This plate hangs from a delta robot's six rods and carries the rotary drive. It is the fastest-moving structure in the machine, so mass counts.

Datum: the plane of the six balls, and the centre.

- Six ball studs in three pairs, 120 degrees apart. Ball centres: 62.5 mm out and 62.5 mm either side of the pair's middle. Each stud seats 27.5 mm inward of its ball, with an M8 thread 14 mm long.
- Load: 600 N on each ball.
- Above, at 6.5 mm: a reducer with a 36 mm pilot, 8.5 mm long, and two M4 threads on a 46 mm circle. Around it a hood with a 98 mm flange, held by six M3 screws at 44.5 mm radius, at 0, 75, 120, 180, 240 and 285 degrees from the middle of one pair.
- Below, at −6.5 mm: a seal housing 66 mm across with a 48 mm spigot, 2 mm high, and six M4 threads on a 55 mm circle.
- The rotary drive's motor runs on 200 V. Its earth also earths the plate, through the reducer.
- Both joints must keep out wash water. 150 a year.

I mill the plate from 6061 and anodise it, with the face under the reducer masked: the anodised skin insulates, and the plate gets its earth there. The bare metal stays dry under the hood. At 150 a year no casting tool is worth having, and the pilots need machining anyway.

A round plate that reached the outer corners of the stud seats would be 155 mm across. A 100 mm disc with three blunt arms, 70 mm wide and 69 mm long, has a third less area and weighs about 0.4 kg. The arms' sides are the stud seats, 35 mm either side of the middle. The plate is 13 mm thick, which leaves 2.5 mm above and below each M8 thread.

The 36 mm bore runs through, and a 48 mm recess, 2.3 mm deep, centres the seal housing from below. The reducer's two screws sink into counterbores under the housing. The housing's bolts come from above, under the hood, where they stay dry.

An O-ring groove in each face, for rings of 75 mm above and 61 mm below, closes both joints. The hood's threads are blind and lie outside its ring.

CAD program (build123d, mm):

```python
"""Platform."""

import math
from build123d import *

PLATFORM_R = 62.5
PITCH = {3: 0.5, 4: 0.7, 5: 0.8, 6: 1, 8: 1.25, 10: 1.5, 12: 1.75}
TAP_DRILL = {3: 2.5, 4: 3.3, 5: 4.2, 6: 5, 8: 6.8, 10: 8.5, 12: 10.2}
DEPTH = {"reducer": 20, "ring": 6.2, "eyebolt": 20, "lid": 10, "small": 7, "motor": 18, "cover": 11, "plug": 15,
         "arm screw": 12, "stud": 16, "cap stud": 13.5, "pillar": 10, "earth": 10, "housing": 9, "clamp": 9, "stop": 11,
         "hood": 9}  # of blind threads
LEAD_IN = 0.5
CORD, GROOVE_W, GROOVE_H = 1.5, 2, 1.15  # O-rings between machined faces
WIDE_CORD, WIDE_GROOVE_W, WIDE_GROOVE_H = 2.5, 3.4, 1.85  # O-rings under covers
TIP_HALF = 35
PLATFORM_T, PLATFORM_D, PLATFORM_CORNER, PLATFORM_EDGE = 13, 100, 7, 1
DECK = PLATFORM_T / 2
THETA_PCD = 46
THETA_PILOT = 36
COUNTERBORE = (7.5, 4.5)
HOUSING_PCD = 55
HOUSING_ORING, HOOD_ORING, HOUSING_HOLE, HOUSING_SPIGOT = 61, 75, 4.3, (48, 2)  # the spigot centres the seals on the shaft
HOUSING_RECESS, THETA_SCREW_SEAT = 2.3, 0
HOOD_SCREW_R = 44.5
HOOD_SCREWS = (0, 75, 120, 180, 240, 285)


def polar(r, angle):
    return r * math.cos(math.radians(angle)), r * math.sin(math.radians(angle))


def circle_of(pcd, count, start=0):
    return [polar(pcd / 2, start + 360 * k / count) for k in range(count)]


def disc(d, z0, z1, at=((0, 0),), plane=Plane.XY, mode=Mode.ADD):
    """Adds round stock between two levels of a plane."""
    with Locations(*[plane.location * Pos(x, y, (z0 + z1) / 2) for x, y in at]):
        Cylinder(d / 2, abs(z1 - z0), mode=mode)


def bore(d, z0, z1, at=((0, 0),), plane=Plane.XY):
    disc(d, z0, z1, at, plane, Mode.SUBTRACT)


def drill_depth(m, thread):
    return thread + 3 * PITCH[m]


def tapped(m, z0, z1, at, plane=Plane.XY):
    """Blind threads from z0 to z1, with the drilled hole that runs on behind them."""
    bore(m, z0, z1, at, plane)
    bore(TAP_DRILL[m], z0, z0 + math.copysign(drill_depth(m, abs(z1 - z0)), z1 - z0), at, plane)


def oring_groove(d, cord=CORD, width=GROOVE_W):
    """Inner and outer diameter of the face groove for an O-ring of that bore."""
    return d + cord - width, d + cord + width


def rims(part, d, *levels):
    """The circular edges of that diameter at those heights."""
    return [e for e in part.edges().filter_by(GeomType.CIRCLE) if abs(e.radius - d / 2) < 0.001 and any(abs(e.arc_center.Z - z) < 0.001
                                                                                                        for z in levels)]


ALONG_Y = Plane.ZX  # places are (z, x), levels are y
THIRDS = (0, 120, 240)
THETA_MOUNT = circle_of(THETA_PCD, 2, 45)
HOUSING_BOLTS = circle_of(HOUSING_PCD, 6, 30)
HOOD_BOLTS, HOOD_GROOVE = [polar(HOOD_SCREW_R, a) for a in HOOD_SCREWS], oring_groove(HOOD_ORING, WIDE_CORD, WIDE_GROOVE_W)


def platform_plan():
    with BuildSketch(Plane.XY.offset(-DECK)) as plan:
        Circle(PLATFORM_D / 2)
        with PolarLocations(0, 3):
            Rectangle(PLATFORM_R + DECK, 2 * TIP_HALF, align=(Align.MIN, Align.CENTER))
        fillet([v for v in plan.vertices() if math.hypot(v.X, v.Y) < PLATFORM_R], PLATFORM_CORNER)
    return plan.sketch


def ring(inside, outside, z0, z1):
    with BuildPart() as part:
        disc(outside, z0, z1)
        bore(inside, z0, z1)
    return part.part


grooves = [ring(*HOOD_GROOVE, DECK - WIDE_GROOVE_H, DECK), ring(*oring_groove(HOUSING_ORING), -DECK, GROOVE_H - DECK)]
with BuildPart() as part:
    extrude(platform_plan(), PLATFORM_T)
    chamfer(part.edges().filter_by(Plane.XY), PLATFORM_EDGE)
    bore(THETA_PILOT, -DECK, DECK)
    chamfer(rims(part, THETA_PILOT, DECK), LEAD_IN)
    add(grooves, mode=Mode.SUBTRACT)
    bore(HOUSING_HOLE, -DECK, DECK, HOUSING_BOLTS + THETA_MOUNT)
    bore(HOUSING_SPIGOT[0], -DECK, HOUSING_RECESS - DECK)
    bore(COUNTERBORE[0], -DECK, THETA_SCREW_SEAT, THETA_MOUNT)
    tapped(3, DECK, DECK - DEPTH["hood"], HOOD_BOLTS)
    for a in THIRDS:
        for s in (-1, 1):
            tapped(8, s * TIP_HALF, s * (TIP_HALF - DEPTH["stud"]), [(0, PLATFORM_R)], Plane(Rot(0, 0, a) * ALONG_Y.location))

result = part.part
```
